- Holds a camera that looks sideways out of a robot's head; one is needed on the left and one on the right.
- Datum: the back face of the head's 3 mm carrier plate, on the head's centre line, at the lens's height. x points out to the camera's side, y back.
- Plate: 3.4 mm holes at x = 44, 13 mm above and below the lens; screws come from the front.
- Camera: 16 g, 38 mm square board with holes on a 28 mm square. Lens axis at y = 22; back of the board at x = 60.4, facing inward.
- Behind the board: a plug 9 mm square and 4.4 mm deep, whose lead runs straight inward.
- Room: a USB hub reaches x = 34; the head's rear wall is at y = 44.
- Indoors, enclosed. The lens must keep its aim as the mast sways.
- 60 a year.

With only 16 g to carry, stiffness and lead room matter more than strength. I print the bracket in PA12 and leave it as it comes from the powder, since it is hidden.

A 3 mm upright wall, 41 x 36 mm, stands on two 10 mm square feet, each 14 mm long. The feet take thread-forming screws through the plate. They end at x = 39.4, clear of the hub, and the wall stops 3 mm short of the head's back.

Four bosses hold the board 7 mm off the wall, so the 4.4 mm plug has 2.6 mm to spare. A 15 mm hole in the wall lets the lead run straight through; it also passes the plug, which is 12.7 mm across its corners.

The shape is the same above and below the lens. Turned over, it fits the other side, so one print serves both.

CAD program (CadQuery, mm):

```python
"""Camera bracket. Its feet stand on the plate at y = -20.5, so y here is the brief's y less 20.5."""

import cadquery as cq

SIDES = (1, -1)
PILOT = {2.2: 1.75, 2.9: 2.3}  # for thread-forming screws in PA12


def grid(x, y):
    """The four corners x and y off the middle."""
    return [(i * x, j * y) for i in SIDES for j in SIDES]


BOARD_T = 1.6
CAMERA_HOLES = grid(14, 14)
HEAD_SEAM = -20.5
SIDE_CAMERA_X = 62
SIDE_CAMERA_Y = 1.5
SIDE_BRACKET_SCREWS = [(44, -13), (44, 13)]

wall = SIDE_CAMERA_X - BOARD_T - 7
bracket = (
    cq.Workplane("YZ", origin=(wall, 0, 0))
    .rect(41, 36)
    .extrude(-3)
    .pushPoints([(HEAD_SEAM + 5, z) for _, z in SIDE_BRACKET_SCREWS])
    .rect(10, 10)
    .extrude(-14)
)
bracket = (
    bracket.copyWorkplane(cq.Workplane("YZ", origin=(wall, SIDE_CAMERA_Y, 0)))
    .hole(15, 3)
    .pushPoints(CAMERA_HOLES)
    .circle(2.6)
    .circle(PILOT[2.2] / 2)
    .extrude(7)
)
bracket = (
    bracket.copyWorkplane(cq.Workplane("XZ", origin=(0, HEAD_SEAM, 0)))
    .pushPoints(SIDE_BRACKET_SCREWS)
    .hole(PILOT[2.9], 8.5)
)

result = bracket
```
